This arm turns a wheel's upright when the tie rod pushes or pulls.

Put the datum on the kingpin's axis, at the flat top of the upright's ear, with x outboard and y towards the vehicle's middle. The ear is 30 mm wide, y −15 to 15, and ends at x = 35; from there to 68 the upright's body goes on at the same level, 46 mm wide. The M12 kingpin screw passes down through the arm at the datum, and the body has two M8 threads at (51, 13) and (51, −13). The tie rod's M10 bolt stands at (−10, 125), and its ball's centre lies 25 mm above the ear; spacers are available.

The worst load is a kerb blow at full lock: 1.17 kN along the rod, which then lies at 43° to the line from kingpin to bolt. Two of a vehicle's four corners are mirror images of the other two. Expect spray and grit. 80 a year.

A flat plate suits both hands, since it can be turned over, so one part covers all four corners. All threads are in the upright and in the tie rod bolt's nut. The arm therefore needs only clearance holes and is laser-cut complete from 6 mm S355, then zinc-plated against the spray.

The weakest section is where the neck leaves the wide foot, 38 mm from the kingpin and 31 mm across. The rod's cross pull of 800 N bends it in its plane: 800 × 87 / 986 = 71 MPa. The rod also lies 22 mm above the plate's middle, so its 856 N along the arm bends the plate flatwise: 856 × 22 / 188 = 100 MPa. With the twist it comes to about 200 MPa, against a yield of 355.

The foot spreads to 50 mm round the two M8 screws, which with the kingpin screw keep the arm from turning on the upright. A 15 mm radius leads from foot to neck.

The part in FreeCAD (millimetres):

```python
"""Steering arm. Lies on the upright's upper ear, either way up."""

import math
import FreeCAD as App
import Part
from FreeCAD import Vector

CLEAR = {3: 3.4, 4: 4.5, 5: 5.5, 6: 6.6, 8: 8.5, 10: 10.5, 12: 12.5}  # clearance drills
STEER_ARM_T, STEER_TIP, STEER_SCREWS = 6, (-10, 125), [(51, 13), (51, -13)]  # from the kingpin


def bore(shape, d, z0, z1, at=((0, 0),)):
    return shape.cut([Part.makeCylinder(d / 2, z1 - z0, Vector(x, y, z0)) for x, y in at])


def outline(corners, z):
    """A face through corners (x, y, radius), counter-clockwise, at height z."""
    arcs = []
    for before, corner, after in zip(corners[-1:] + corners[:-1], corners, corners[1:] + corners[:1]):
        point, radius = Vector(corner[0], corner[1], z), corner[2]
        a = (point - Vector(before[0], before[1], z)).normalize()
        b = (Vector(after[0], after[1], z) - point).normalize()
        half = a.getAngle(b) / 2
        setback = radius * math.tan(half)
        middle = point + (b - a).normalize() * (radius / math.cos(half) - radius)
        arcs.append((point - a * setback, middle, point + b * setback))
    edges = []
    for arc, following in zip(arcs, arcs[1:] + arcs[:1]):
        edges.append(Part.Arc(*arc).toShape())
        edges.append(Part.LineSegment(arc[2], following[0]).toShape())
    return Part.Face(Part.Wire(edges))


def pad(corners, z0, z1):
    return outline(corners, z0).extrude(Vector(0, 0, z1 - z0))


x, y = STEER_TIP
arm = pad([(-12, -15, 11), (22, -15, 10), (36, -25, 10), (63, -25, 8), (63, 25, 8), (20, 25, 15), (x + 12, y + 14, 11), (x - 15, y + 14, 11), (-12, 25, 40)], 0, STEER_ARM_T)
arm = bore(arm, CLEAR[12], 0, STEER_ARM_T)
arm = bore(arm, CLEAR[10], 0, STEER_ARM_T, [STEER_TIP])
arm = bore(arm, CLEAR[8], 0, STEER_ARM_T, STEER_SCREWS)

result = arm
Part.show(result)
```
